- Holds the fixed half of a direct-drive motor whose rotor is bolted to a hub with its own rigid bearing.
- It must resist 2.0 N m of peak torque, yet let the motor shift 0.1 mm along its axis without loading the bearings by more than about 60 N.
- Datum: motor axis.
- Four M4 posts at (±27.5, ±27.5).
- Motor base: three M4 screws on a 52 mm circle, the first at 90 degrees.
- A slip ring 16 mm across passes through the middle. Its flange is held from below by two M2.5 screws on a 28 mm circle.
- Room: a rail lies 13 mm under the motor's base; wheels start 68 mm from the axis.
- Dry, indoors. Quantity: two a year.

A plain plate would force the motor's bearings into line with the hub's. I need something stiff in turning and soft along the axis, and flat sheet can do both if it is cut into arms. It is 3 mm 5052, laser-cut, with the two M2.5 holes tapped.

A 62 mm disc carries the motor. Four curved arms, 4 mm wide, run round it from the post pads and join it 70 degrees further on. Each is free over about 39 mm. As a beam held at both ends, four of them give 4 x 12 x 70,000 x 9 / 39.5³ = 490 N/mm, so a 0.1 mm shift costs about 49 N.

Torque runs along the arms: 2.0 N m at 39 mm radius is 51 N, or 13 N in each.

The centre hole is 18 mm, which clears the slip ring. At 3 mm thick the plate leaves 10 mm above the rail for the slip ring's flange.

The model, in CadQuery:

```python
"""Pan motor plate. The stator hangs on four curved arms: stiff in turning, but they give along the axis, so the motor follows the pan bearing."""

import math
import cadquery as cq

CLEAR = {2.5: 2.9, 3: 3.4, 4: 4.5, 5: 5.5, 6: 6.6, 8: 9}
PLATE = 3
MOTOR_BORE = 18
MOTOR_BASE_PCD = 52
MOTOR_POST = 27.5
MOTOR_PLATE_D = 66
FLEXURE_W, FLEXURE_ARC = 4, 68
CAPSULE_PCD = 28
CAPSULE_SCREW = 2.5
BOTH = (-1, 1)


def polar(r, angle):
    return r * math.cos(math.radians(angle)), r * math.sin(math.radians(angle))


def bolt_circle(pcd, count, start=0.0, at=(0, 0)):
    return [(at[0] + x, at[1] + y) for x, y in (polar(pcd / 2, start + 360 * k / count) for k in range(count))]


def corners(w, h, at=(0, 0)):
    return [(at[0] + i * w / 2, at[1] + j * h / 2) for i in BOTH for j in BOTH]


def arc_slot(r, start, end, width):
    """A curved bar with round ends, centred on radius r."""
    w = width / 2
    first_tip = bolt_circle(2 * w, 1, start - 90, polar(r, start))[0]
    last_tip = bolt_circle(2 * w, 1, end + 90, polar(r, end))[0]
    middle = (start + end) / 2
    return (
        cq.Workplane("XY")
        .moveTo(*polar(r + w, start))
        .threePointArc(polar(r + w, middle), polar(r + w, end))
        .threePointArc(last_tip, polar(r - w, end))
        .threePointArc(polar(r - w, middle), polar(r - w, start))
        .threePointArc(first_tip, polar(r + w, start))
        .close()
        .extrude(PLATE)
    )


MOTOR_POSTS = corners(2 * MOTOR_POST, 2 * MOTOR_POST)
MOTOR_BASE_SCREWS = bolt_circle(MOTOR_BASE_PCD, 3, 90)
CAPSULE_SCREWS = bolt_circle(CAPSULE_PCD, 2)

r = math.hypot(MOTOR_POST, MOTOR_POST)
plate = cq.Workplane("XY").circle(MOTOR_PLATE_D / 2 - 2).extrude(PLATE)
for angle in range(45, 360, 90):
    post = cq.Workplane("XY").center(*polar(r, angle)).circle(5).extrude(PLATE)
    root = (
        cq.Workplane("XY")
        .center(*polar(r - 4, angle + FLEXURE_ARC + 2))
        .slot2D(7 + 6, 6, angle + FLEXURE_ARC + 2)
        .extrude(PLATE)
    )
    flexure = arc_slot(r, angle, angle + FLEXURE_ARC, FLEXURE_W)
    plate = plate.union(root).union(flexure).union(post)

plate = (
    plate.faces(">Z")
    .workplane(origin=(0, 0, 0))
    .pushPoints(MOTOR_POSTS + MOTOR_BASE_SCREWS)
    .hole(CLEAR[4])
    .pushPoints([(0, 0)])
    .hole(MOTOR_BORE)
    .pushPoints(bolt_circle(46, 3, 30))
    .hole(9)
    .pushPoints(CAPSULE_SCREWS)
    .hole(CAPSULE_SCREW)
)

result = plate
```
